Design the shaft that carries torque from a coupling inside a robot's sealed hull to its track sprocket outside, in water and grease. With zero at the inner bearing's inboard face and distances counted outwards, the coupling's 12 mm bore, with a 4 mm key, lies from −11.5 to −2.5 mm, a 12 x 28 x 8 bearing from 0, a seal for 16 mm from 8 to 15, the sprocket's 15 mm bore from 21.35 to 38.65 with a 5 x 5 x 12 key centred at 29, and a 10 x 22 x 6 bearing from 49 to 55; nothing may stand out beyond 56. The shaft goes in from outside, through the seal, and the sprocket follows from the same side; it sees 6 N m at most and a chain pull of 230 N at 36 mm, and we need 200 a year.

Everything slides on from one end or the other, so the shaft is thickest in the middle and steps down both ways. It is turned from free-cutting stainless 303, held in collets on either side of a 19 mm collar.

The collar backs the sprocket, and a circlip groove at its other face keeps it there. Another groove holds the inner bearing against the 16 mm seal land. That land begins with a cone, 14 mm at its small end and 3 mm long, which opens the seal's lip as the shaft goes in.

Bare 303 wouldn't be fit for the seal. It can't be hardened and stays at about 200 HB, where seal makers ask for 45 HRC, some 420 HB, and turning leaves a fine spiral that can pump water past the lip. So the land is turned to 15.94 mm, plated with hard chrome, and plunge-ground to 16 mm and Ra 0.2 to 0.8 µm, which leaves 0.03 mm of chrome all round. The rest of the shaft is masked in the bath, so that the bearings, sprocket and coupling still fit.

The weakest section in torsion is the 12 mm end with its 2.5 mm deep keyway. Taken as a plain 9.5 mm bar, it sees 16 x 6,000/(π x 9.5³) = 36 MPa, which 303 bears easily.

The shoulder before the outer bearing stops 0.5 mm short of it, so the two bearings can't be squeezed against each other.

The part in build123d (millimetres):

```python
"""Drive shaft. z points outwards from the coupling end, so the brief's zero lies at z = 11.5; the stations below count from the hull's middle, where that zero is 74."""

from build123d import *

B6001 = (12, 28, 8)
B6900 = (10, 22, 6)
DRIVE_SEAL = (16, 30, 7)  # its land on the shaft is hard-chromed, then plunge-ground to this bore
DRIVE_LEAD_IN = (14, 3)
CLIP_12 = (11.5, 1, 3.3)
CLIP_15 = (14.3, 1, 3.6)
KEY_W = 5
KEY_L = 12
KEY_SUNK = 3
SHAFT_KEY = (4, 2.5, 1.8)
COUPLING_KEY_L = 8
EDGE = 0.5  # chamfer on turned edges and bore mouths
SEAT_PRESS = 0.005
HULL_W = 170
TOOTH_W = 5.3
TRACK_Y = 110
WALL_OUT = HULL_W / 2
INNER_PLATE_T = 4
SIDE_PLATE_T = 6
POST_Y = WALL_OUT + INNER_PLATE_T
POST_L = 35
SIDE_PLATE_Y = POST_Y + POST_L
TRACK_OUT = SIDE_PLATE_Y + SIDE_PLATE_T
PLATE_LIP, SHAFT_FLOAT = 1, 0.5  # the side plate's lip holds its bearing in; end float of the drive shaft
PLATE_BEARING_Y = TRACK_OUT - PLATE_LIP - B6900[2]
DRIVE_BEARING_Y = 74
DRIVE_SEAL_Y = 82
HUB_L = 12
HUB_Y = TRACK_Y - TOOTH_W / 2 - HUB_L
HUB_BORE, COLLAR_D, COLLAR_Y, DRIVE_KEY_Y = 15, 19, 91, 103  # the sprocket stands between the shaft's collar and a circlip
SPROCKET_CLIP_Y = TRACK_Y + TOOTH_W / 2
COUPLING_Y = 45.5
COUPLING_HUB = 9
DISC_T = 8
SHAFT_Y = COUPLING_Y + COUPLING_HUB + DISC_T


def half_section(start, outside, inside=(), edge=EDGE):
    """Half the section of a turned piece. Each step is (diameter, station where it ends); station start lies at z = 0. Outer corners are chamfered."""
    def run(steps):
        ends = [start] + [to for _, to in steps]
        return [Vector(d / 2, z - start) for k, (d, _) in enumerate(steps) for z in ends[k:k + 2]]

    corners, points = run(outside) + run(inside or [(0, outside[-1][1])])[::-1], []
    for before, at, after in zip(corners[-1:] + corners, corners, corners[1:] + corners[:1]):
        a, b = at - before, after - at
        size = min(edge, 0.4 * a.length, 0.4 * b.length) if at.X > 0 and a.cross(b).Z > 0 else 0
        points += [at - a.normalized() * size, at + b.normalized() * size] if size else [at]
    return outline(*[(p.X, p.Y) for p in points])


def outline(*points):
    """A half section through (radius, z) points."""
    with BuildSketch(Plane.XZ) as section:
        Polygon(*points, align=None)
    return section.sketch


def groove(inner, outer, z, width):
    return outline((inner / 2, z), (outer / 2, z), (outer / 2, z + width), (inner / 2, z + width))


def lead_in(d, small, length, z):
    """What a seal's lead-in takes off a diameter d that begins at z."""
    return outline((small / 2, z), (d / 2 + 1, z), (d / 2 + 1, z + length), (d / 2, z + length))


def drilled(d, depth):
    """A blind hole down from the origin, with the drill's point."""
    with BuildPart() as hole:
        revolve(outline((0, 0), (0, -depth - 0.3 * d), (d / 2, -depth), (d / 2, 0)), Axis.Z)
    return hole.part


def shaft_keyway(shaft_d, z, length=KEY_L, width=KEY_W, sunk=KEY_SUNK):
    """The closed keyway on a shaft's +x side."""
    with BuildPart() as keyway:
        with BuildSketch(Plane.YZ.offset(shaft_d / 2 - sunk)):
            with Locations((0, z)):
                SlotOverall(length, width, rotation=90)
        extrude(amount=width)
    return keyway.part


def end_keyway(shaft_d, key, z):
    """The keyway of a coupling's key, on +x; it runs out of the shaft's end, which lies at z."""
    width, sunk, _ = key
    with BuildPart() as keyway:
        with BuildSketch(Plane.YZ.offset(shaft_d / 2 - sunk)):
            with Locations((0, z)):
                SlotCenterToCenter(2 * COUPLING_KEY_L, width, rotation=90)
        extrude(amount=width)
    return keyway.part


DRIVE_CLIP_GROOVE = (CLIP_12[0], DRIVE_BEARING_Y - SHAFT_Y - CLIP_12[1] - 0.1, CLIP_12[1] + 0.1)  # diameter, z, width
SPROCKET_CLIP_GROOVE = (CLIP_15[0], SPROCKET_CLIP_Y - SHAFT_Y, CLIP_15[1] + 0.1)
CENTRE_HOLE = (4, 3)

with BuildPart() as shaft:
    revolve(half_section(SHAFT_Y, [(B6001[0] + SEAT_PRESS, DRIVE_SEAL_Y), (DRIVE_SEAL[0], COLLAR_Y), (COLLAR_D, HUB_Y), (HUB_BORE, PLATE_BEARING_Y - 2),
                                   (B6900[0] + 3, PLATE_BEARING_Y - SHAFT_FLOAT), (B6900[0] + SEAT_PRESS, TRACK_OUT)]), Axis.Z)
    revolve(lead_in(DRIVE_SEAL[0], *DRIVE_LEAD_IN, DRIVE_SEAL_Y - SHAFT_Y), Axis.Z, mode=Mode.SUBTRACT)
    for d, z, width in (DRIVE_CLIP_GROOVE, SPROCKET_CLIP_GROOVE):
        revolve(groove(d, COLLAR_D, z, width), Axis.Z, mode=Mode.SUBTRACT)
    add([end_keyway(B6001[0], SHAFT_KEY, 0), shaft_keyway(HUB_BORE, DRIVE_KEY_Y - SHAFT_Y)], mode=Mode.SUBTRACT)
    with Locations((0, 0, TRACK_OUT - SHAFT_Y)):
        add(drilled(*CENTRE_HOLE), mode=Mode.SUBTRACT)

result = shaft.part
```
